A vessel's lid slides up and down a rod and is pressed down by a spring. Between lid and spring a hollow stem is needed, which guides the lid and passes on the spring's force. Each machine uses one: 600 a year.

- Rod: 7.94 mm, bright stainless steel.
- Lid: 11 mm thick, with an 8.6 mm hole for the rod and a seat of 11 mm diameter, 8.4 mm deep in its top face. An O-ring of 1.78 mm cord lies at the bottom and needs 2.4 mm of height. The stem must stay in the seat by itself.
- Spring: 11 mm outside, 0.8 mm wire, 22 mm long when compressed, about 10 N. It bears on a disc 64 mm above the lid's top.
- The lid must be free to tilt by at least half a degree.
- Sliding travel is 15 mm at most, and 12 mm 20 times a minute overnight, without lubricant that could reach the tissue.
- Solvent vapour and wax.

Dry sliding on a steel rod in xylene vapour points to PTFE. It needs no grease and is untouched by the solvents. It is turned from rod and drilled through, which suits a plain round piece at this number.

The body is 42 mm long, which is the 64 mm between lid and disc less the spring's 22 mm. Its diameter of 15.9 mm gives a shoulder on the lid and a full seat for the spring. The 10 N on the end coil press with about 0.4 MPa, low enough for PTFE to hold its shape.

Below the shoulder a spigot of 11.08 mm is pressed into the 11 mm seat. It is 6 mm long, so it leaves the O-ring its 2.4 mm.

The bore is 8.6 mm. With 0.66 mm of play over the 53 mm of stem and lid they can lean by about 0.7°, so the lid finds the vessel's rim by itself.

The part in build123d (millimetres):

```python
"""Holder stem."""

from build123d import *

STEM_D = 15.875
STEM_L = 42
STEM_BORE = 8.6
STEM_SPIGOT_L = 6
GLAND_D = 11


def outline(points):
    """A face through (x, y); a third number chamfers that corner, or rounds it if it is negative."""
    with BuildSketch() as sketch:
        Polygon(*[p[:2] for p in points], align=None)
        for x, y, size in [p for p in points if len(p) > 2]:
            corner = sketch.vertices().sort_by_distance((x, y, 0))[0]
            chamfer(corner, size) if size > 0 else fillet(corner, -size)
    return sketch.sketch


def turned(points, at=Location(), mode=Mode.ADD):
    """Revolves an outline of (radius, z) about the z axis of a place."""
    revolve(at * (Plane.XZ * outline(points)), Axis.Z.located(at), mode=mode)


r, seat = STEM_BORE / 2, GLAND_D / 2 + 0.04
with BuildPart() as part:
    turned([(r, -STEM_SPIGOT_L), (seat, -STEM_SPIGOT_L, 0.3), (seat, 0), (STEM_D / 2, 0), (STEM_D / 2, STEM_L, 0.5), (r, STEM_L)])

result = part.part
```
